This housing hangs at the tip of a palletizing arm and carries the drive that turns the gripper. Datum: middle of its pivot; x forward, y up, z along the pivot to the right.

- Pivot: caps with 52 mm spigots and 86 mm flanges seat at z +-147, each with four M6 on a 70 mm circle. The arm's nose between them is 136 mm wide.
- Drive: upright at x 230, fitted from below. Its 170 mm body passes up; its 208 mm flange seats at y -118 with twelve M8 on a 194 mm circle. A 130 mm square motor rises to y 72.
- Levelling rod: eye 80 mm across, 46 mm wide, centred at z 0, on a pin at x 223, y 201. The pin is 30 mm at one end, 40 mm at the other.
- Lines: M8 in the deck for a hose holder at x 362, z 30, and for the user's lines at x 340, z -100; M10 for these in the left side at x 140, y -88.
- Zero: an 8 mm gauge hole, 10 mm deep, in the underside at x 350, z 0. A gauge pins it to the tool flange under the drive.
- Loads: 2.6 kN down, 4.5 kN from the rod, 1200 N m about the drive.
- Each kilogram costs the arm 17 N m.
- Flour dust; 60 a year.

Three axes in two directions must hold their places in one light piece. A sand casting in A356, hardened to T6, does this at 60 a year; iron would weigh 2.6 times as much.

Two side plates, 26 mm thick, run from the pivot to a round deck that holds the drive. A roof joins them above the motor and narrows to a forked horn for the rod. The front stays open to reach the motor. Bosses reach in to z +-74, which supports the caps close to the arm's nose. A recess 212 mm wide and 30 mm deep shelters the drive's flange.

The horn's thick ear freezes late and is fed through the roof. A pad under the roof, 24 mm deep and widening from 70 to 150 mm, keeps that path open.

Walls have 1 degree of draft. The seats of pivot and horn are bored in one clamping, because any skew would bind the linkage.

The model, in build123d:

```python
"""Wrist housing. It is turned half round about the brief's y: X runs to the rear and Z to the left, so the drive stands at X -230. The far side is -Z."""

import math
from functools import cache
from types import SimpleNamespace as Sizes
from build123d import *

WRIST_REACH = 230
HORN, HORN_ANGLE = 300, 138  # from the pivot to the horn's pin: length, and degrees from X
GAUGE, GAUGE_DEPTH = 8, 10  # reamed holes that take a gauge pin when an axis is mastered
PITCH = {3: 0.5, 4: 0.7, 5: 0.8, 6: 1, 8: 1.25, 10: 1.5, 12: 1.75, 16: 2, 20: 2.5, 24: 3}
DOWEL = 10
SPOT = 4  # a spot face is this much wider than what stands on it
TOOLING = 6.6  # holes by which castings are screwed to the mill's fixture plate
LEAD = 1  # lead-in of milled seats
DRAFT = 1  # degrees
STOCK = 3  # on machined faces of castings
WRIST_MOTOR = Sizes(frame=130, corner=82, body=115, cap=104, length=148, spigot=110, holes=72.5, m=8, flange=12,
                    shaft=22, shaft_l=35, rotor=62, sockets=(62, 131), seal=(28, 40, 7))
WRIST_GEAR = Sizes(flange=208, spigot=179, seat=30, back=46, end=51, carrier=144, length=62, pilot=60, ring=97, screws=12, m=8,
                   tie_r=58, tie=10, ties=(-15, 15), dowel=145, dowel_hole=DOWEL, crank_r=40, pinion=34, face=100, motor=WRIST_MOTOR, ratio=102.17, seal=(149, 163, 5))
WRIST_ADAPTER = Sizes(flange=12, cup=170, room=((156, 19), (132, 30)), way=46, grease_r=72, play=0.12)
SMALL_END = Sizes(d=30, outer=62, width=38, eye=80, eye_w=46, neck=60, neck_w=46, tube=32, head=(40, 4), socket=18, m=12, screw=70, clip=(65, 2))
LEVER_FRONT_FACE = -27
WRIST = Sizes(d=40, outer=68, width=21, way=58, face=68, cap=52, flange=(86, 10), screw_r=35, m=6, seat=147, shim=50)
WRIST_HALF, WRIST_IN, WRIST_BOSS, WRIST_FRONT, WRIST_BOSS_IN = 151, 125, 52, -274, 74
WRIST_BOTTOM, WRIST_DECK, WRIST_SEAT, WRIST_RING_R, WRIST_NOSE = -148, -74, -118, 134, (172, -102)
WRIST_RECESS, WINDOW_TOP, ROOF = 212, 96, (-250, -186, 128)
ROOF_PAD = (24, 35, 75)  # under the horn's slot, it feeds the far ear as the casting freezes: depth, half widths of face and foot
WRIST_SHOULDER = (146, 196)
HORN_HALF = 74
HORN_R = 44
HORN_SLOT = (27, 25)
HORN_SPOTS = (60, 41)
HORN_BOSS = (50, 112)  # radius, and how far it stands out on the far side
HOLDER_AT, SPARE_AT, SIDE_THREAD = (-362, -30), (-340, 100), (-140, -88)  # the hose holder's place, and two more for the user's lines
UP, DOWN = (Align.CENTER, Align.CENTER, Align.MIN), (Align.CENTER, Align.CENTER, Align.MAX)
SLOPE = math.tan(math.radians(DRAFT))


def polar(r, angle):
    return r * math.cos(math.radians(angle)), r * math.sin(math.radians(angle))


def facing(origin, normal, x=None):
    """The place on a face with that outward normal."""
    return Plane(origin, x_dir=x or ((0, 1, 0) if abs(Vector(normal).X) > 0.9 else (1, 0, 0)), z_dir=normal).location


def ring(r, count, z=0, start=0):
    return [Pos(*polar(r, start + 360 * k / count), z) for k in range(count)]


def bore(d, depth):
    Cylinder(d / 2, depth, align=DOWN, mode=Mode.SUBTRACT)


def spot(d, height=12):
    """A machined flat: all that stands above it goes."""
    Cylinder(d / 2, height, align=UP, mode=Mode.SUBTRACT)


def seat(d, depth):
    """A fitting bore with its lead-in."""
    bore(d, depth)
    Cone(d / 2 - LEAD, d / 2 + LEAD, 2 * LEAD, align=DOWN, mode=Mode.SUBTRACT)


def tapped(m, depth):
    """A blind thread, drilled three pitches deeper."""
    bore(m, depth)
    bore(m - PITCH[m], depth + 3 * PITCH[m])


def turned(*corners, edge=0.5, mode=Mode.ADD):
    """Revolves (radius, z) corners, given anticlockwise, about Z; outer corners are chamfered."""
    points = []
    for before, here, after in zip([corners[-1], *corners], corners, [*corners[1:], corners[0]]):
        come, go = (Vector(here) - Vector(before)).normalized(), (Vector(after) - Vector(here)).normalized()
        sharp = edge and here[0] > 0 and come.cross(go).Z > 0.9
        points += [Vector(here) - come * edge, Vector(here) + go * edge] if sharp else [Vector(here)]
    with BuildSketch(Plane.XZ) as half:
        Polygon(*points, align=None)
    revolve(half.sketch, Axis.Z, mode=mode)


def outline(*circles):
    """The face that a belt round these (x, y, radius) encloses, anticlockwise; a negative radius is an inside bend."""
    runs = []
    for (ax, ay, ar), (bx, by, br) in zip(circles, [*circles[1:], circles[0]]):
        way = math.atan2(by - ay, bx - ax) - math.asin((br - ar) / math.hypot(bx - ax, by - ay))
        out = Vector(math.sin(way), -math.cos(way))
        runs.append((Vector(ax, ay) + out * ar, Vector(bx, by) + out * br))
    edges = []
    for (a, b), (c, _) in zip(runs, [*runs[1:], runs[0]]):
        edges.append(Edge.make_line(a, b))
        if (c - b).length > 1e-6:
            edges.append(Edge.make_tangent_arc(b, b - a, c))
    return Face(Wire(edges))


def lens(face, up, down, edge=0, at=Plane.XY):
    """A face raised both ways from the parting, with draft."""
    with BuildPart() as part:
        for amount in (up, -down):
            if amount:
                extrude(face, amount, taper=DRAFT)
        if edge:
            ends = part.faces().filter_by(Plane.XY)
            fillet([e for f in ends if abs(f.center().Z) > 1e-3 for e in f.edges()], edge)
    return part.part.moved(at.location)


def oblong(x0, x1, y0, y1, r):
    return outline((x0 + r, y0 + r, r), (x1 - r, y0 + r, r), (x1 - r, y1 - r, r), (x0 + r, y1 - r, r))


def plug_core(at, d, depth, high=15):
    """The core of a round recess, with its print."""
    return Solid.make_cone(d / 2 - SLOPE * depth, d / 2, depth, Plane(at).offset(-depth)) + Solid.make_cone(d / 2, d / 2 - 3 * SLOPE * high, high, Plane(at))


def tooling(points, axis=(0, 0, 1)):
    with Locations([facing(at, axis) for at in points]):
        Cylinder(TOOLING / 2, 600, mode=Mode.SUBTRACT)


HORN_XY = polar(HORN, HORN_ANGLE)


def case_holes(gear, z=0):
    return ring(gear.ring, gear.screws, z, start=180 / gear.screws)


def both_faces(half, x=0):
    return [facing((x, 0, side * half), (0, 0, side)) for side in (-1, 1)]


AXIS_4 = facing((-WRIST_REACH, 0, 0), (0, 1, 0))
HORN_PIN = Pos(*HORN_XY, LEVER_FRONT_FACE)
HORN_EARS = [Pos(*HORN_XY) * face for face in both_faces(HORN_HALF)]
HOLDER, SPARE = (facing((x, WRIST_DECK - 4, z), (0, 1, 0)) for x, z in (HOLDER_AT, SPARE_AT))
WRIST_TOOLING = [(x, y, 0) for x in (-240, -90) for y in (-35, 60)]
WRIST_UNDERSIDE, WRIST_DRIVE_SEAT = (AXIS_4 * facing((0, 0, z), (0, 0, -1)) for z in (WRIST_BOTTOM, WRIST_SEAT))


@cache
def wrist_skin():
    """Two side plates on a round deck, bridged by a roof that narrows to the horn."""
    low, high = WRIST_SHOULDER
    side = outline((0, 0, WRIST_BOSS), (-125, 112, 30), (-144, 190, -30), (*HORN_XY, HORN_R), (WRIST_FRONT + 14, low, 14),
                   (WRIST_FRONT + 14, WRIST_BOTTOM + 20, 14), (-120, WRIST_BOTTOM + 46, 40), (-70, -100, 26), (-14, -82, -26))
    with BuildPart() as skin:
        add(lens(side, WRIST_HALF, WRIST_HALF, 8))
        for way in (-1, 1):
            with BuildSketch(Plane.YZ):
                Polygon((low - 10, way * (WRIST_HALF + 10)), (high, way * HORN_HALF), (300, way * HORN_HALF), (300, way * (WRIST_HALF + 10)), align=None)
            extrude(amount=400, both=True, mode=Mode.SUBTRACT)
        add(lens(Face(Wire.make_circle(HORN_BOSS[0], Plane.XY.shift_origin((*HORN_XY, 0)))), HORN_HALF, HORN_BOSS[1], 6))
        with BuildPart(mode=Mode.PRIVATE) as deck:
            nose_r, nose_low = WRIST_NOSE
            bottom, half = WRIST_BOTTOM - STOCK - 2, WRIST_HALF - 2
            turned((0, bottom - 1), (WRIST_RING_R, bottom - 1), (WRIST_RING_R, nose_low - 14), (nose_r - 8, nose_low), (nose_r, nose_low + 8),
                   (nose_r, WRIST_DECK - 6), (nose_r - 7, WRIST_DECK + 2), (0, WRIST_DECK + 2), edge=0)
            with BuildSketch(Plane.YZ):
                Polygon((0, bottom), (half, bottom + half * SLOPE), (half, WRIST_DECK + 1 - half * SLOPE), (0, WRIST_DECK + 1),
                        (-half, WRIST_DECK + 1 - half * SLOPE), (-half, bottom + half * SLOPE), align=None)
            extrude(amount=2 * nose_r, both=True, mode=Mode.INTERSECT)
        add(deck.part.moved(AXIS_4))
    return skin.part


@cache
def wrist_prints():
    front, rear, ceiling = ROOF
    r = 8
    room = outline((-420, WRIST_DECK + r - 3, r), (-112, WRIST_DECK - 23, -20), (-60, WRIST_BOTTOM - 10, r), (80, WRIST_BOTTOM - 10, r), (80, 200, r),
                   (rear + 32, 200, r), (rear - r, ceiling + r, -r), (front + r, ceiling - r, r), (front - r, WINDOW_TOP + r + 1, -r), (-420, WINDOW_TOP - r, r))
    with BuildPart() as prints:
        add(lens(room, WRIST_IN, WRIST_IN, 5))
        with BuildPart(mode=Mode.SUBTRACT):
            deep, face, foot = ROOF_PAD
            extrude(oblong(front - 2 * r, rear - r, ceiling - deep, ceiling + r, r), foot, both=True)
            with BuildSketch(Plane.YZ):
                Polygon((ceiling - deep, face), (ceiling - deep, -face), (ceiling, -foot), (ceiling + r, 0), (ceiling, foot), align=None)
            extrude(amount=400, both=True, mode=Mode.INTERSECT)
        fillet(prints.edges(Select.NEW), r / 2)
        add(lens(oblong(-300, -140, HORN_XY[1] - 47, 270, 8), *HORN_SLOT))
        add(lens(Face(Wire.make_circle(SMALL_END.d / 2 - STOCK)), 0, HORN_BOSS[1], at=Plane.XY.shift_origin((*HORN_XY, 0))))
        add(plug_core(HORN_EARS[0] * Pos(0, 0, HORN_BOSS[1] - HORN_HALF), HORN_SPOTS[0] - 2 * STOCK, HORN_BOSS[1] - HORN_HALF - STOCK))
    return prints.part


@cache
def wrist_core():
    with BuildPart() as core:
        add(lens(oblong(-WRIST_REACH + 30, -40, WRIST_BOTTOM + 1, WRIST_DECK + 20, 2), WRIST_IN - 1, WRIST_IN - 1))
        with Locations(AXIS_4):
            Cylinder(WRIST_RING_R - 0.5, 400, mode=Mode.SUBTRACT)
        add(wrist_prints())
        with Locations(HOLDER, SPARE):
            Cylinder(18, 10, align=UP)
        with Locations([facing((0, 0, side * WRIST_BOSS_IN), (0, 0, side)) for side in (-1, 1)]):
            Cone(WRIST_BOSS - 12, WRIST_BOSS - 5, WRIST_IN - WRIST_BOSS_IN + 1, align=UP, mode=Mode.SUBTRACT)
        add(lens(Face(Wire.make_circle(WRIST.cap / 2 - STOCK)), WRIST_HALF + 20, WRIST_HALF + 20))
        with Locations(AXIS_4 * Pos(0, 0, WRIST_DECK + 10)):
            Cylinder(WRIST_ADAPTER.cup / 2 - 4, WRIST_DECK - WRIST_BOTTOM, align=DOWN)
        with Locations(WRIST_DRIVE_SEAT * Pos(0, 0, STOCK)):
            Cylinder(WRIST_RECESS / 2 - STOCK, WRIST_SEAT - WRIST_BOTTOM + 27, align=UP)
    return core.part


with BuildPart() as wrist:
    add(wrist_skin())
    add(wrist_core(), mode=Mode.SUBTRACT)
    tooling(WRIST_TOOLING)
    with Locations(both_faces(WRIST.seat)):
        spot(WRIST.flange[0] + SPOT)
        seat(WRIST.cap, WRIST.seat - WRIST_BOSS_IN + 1)
        with Locations(ring(WRIST.screw_r, 4, start=45)):
            tapped(WRIST.m, 18)
    for ear, d in zip(HORN_EARS, (SMALL_END.d, SMALL_END.head[0])):
        with Locations(ear):
            spot(HORN_SPOTS[0], 60)
            seat(d, HORN_HALF)
    with Locations(HORN_PIN):
        spot(HORN_SPOTS[1], 6)
    with Locations(WRIST_UNDERSIDE):
        spot(2 * WRIST_RING_R + SPOT)
        bore(WRIST_RECESS, WRIST_SEAT - WRIST_BOTTOM)
        with Locations((-(WRIST_RECESS / 2 + WRIST_RING_R) / 2, 0)):
            bore(GAUGE, GAUGE_DEPTH)  # an angle gauge with two pins joins this hole to the tool flange's when axis 4 is at zero
    with Locations(WRIST_DRIVE_SEAT):
        seat(WRIST_ADAPTER.cup, WRIST_DECK - WRIST_SEAT + 3)
        with Locations(case_holes(WRIST_GEAR)):
            tapped(WRIST_GEAR.m, 20)
    with Locations(HOLDER, SPARE):
        tapped(8, 16)
    with Locations((*SIDE_THREAD, WRIST_HALF)):
        tapped(10, 14)

result = wrist.part
```
